- An electronics box on a pressure-washed barn robot needs a flat top edge that its lid can seal against.
- Box: thin stainless walls, 2 mm, 600 × 186 mm outside.
- Circuit boards covering 560 × 140 mm, centred, must go in and out from above.
- Seal: closed-cell foam, 6 mm thick, squeezed to 4 mm by hard spacers around the lid's screws.
- Lid: 3 mm plate, M5 × 12 button screws. No water may follow a screw into the box.
- The highest of the large plug sockets have 30 mm hexagons centred 25 mm below the walls' top edge. Screw ends must not reach the plugs.
- The lid comes off for service, so threads are used repeatedly.
- 400 a year.

Walls of 2 mm can neither hold a thread nor seat a gasket, so a flat ring is welded on top of them. It is laser-cut from 5 mm 304, then drilled and tapped.

The ring is 636 × 222 mm outside with a 590 × 176 mm opening, so it is 23 mm wide all round. The boards pass with 15 mm to spare at each end.

Eight M5 threads lie along the two long sides, 11 mm outside the walls. A leak along a screw therefore ends outside the box, and an unbroken band of foam lies between the screws and the opening.

The thickness follows from the screw: 12 mm less 3 mm of lid and 4 mm of spacer leaves 5 mm. The thread is one diameter deep, and the screw ends flush underneath, clear of the plugs. The outer corners have a 14 mm radius.

The model, in FreeCAD:

```python
"""Box rim."""

import FreeCAD as App
import Part
from FreeCAD import Vector

BOX_W = 600
BOX_D = 186
BOX_LIP = 18
BOX_RIM_T = 5
LID_SCREWS = [(x, y) for x in (-270, -90, 90, 270) for y in (-BOX_D / 2 - 11, BOX_D / 2 + 11)]


def rounded_plate(width, height, radius, thickness):
    """Plate centred on the origin in XY, with rounded corners."""
    box = Part.makeBox(width, height, thickness, Vector(-width / 2, -height / 2, 0))
    corners = [e for e in box.Edges if e.BoundBox.ZLength > thickness / 2]
    return box.makeFillet(radius, corners)


def holes(spots, diameter, thickness):
    """Cutters for round holes."""
    return [Part.makeCylinder(diameter / 2, thickness, Vector(x, y, 0)) for x, y in spots]


thickness = BOX_RIM_T
hole = 5

plate = rounded_plate(BOX_W + 2 * BOX_LIP, BOX_D + 2 * BOX_LIP, 14, thickness)
opening = rounded_plate(BOX_W - 10, BOX_D - 10, 4, thickness)
plate = plate.cut([opening] + holes(LID_SCREWS, hole, thickness))

result = plate
Part.show(result)
```
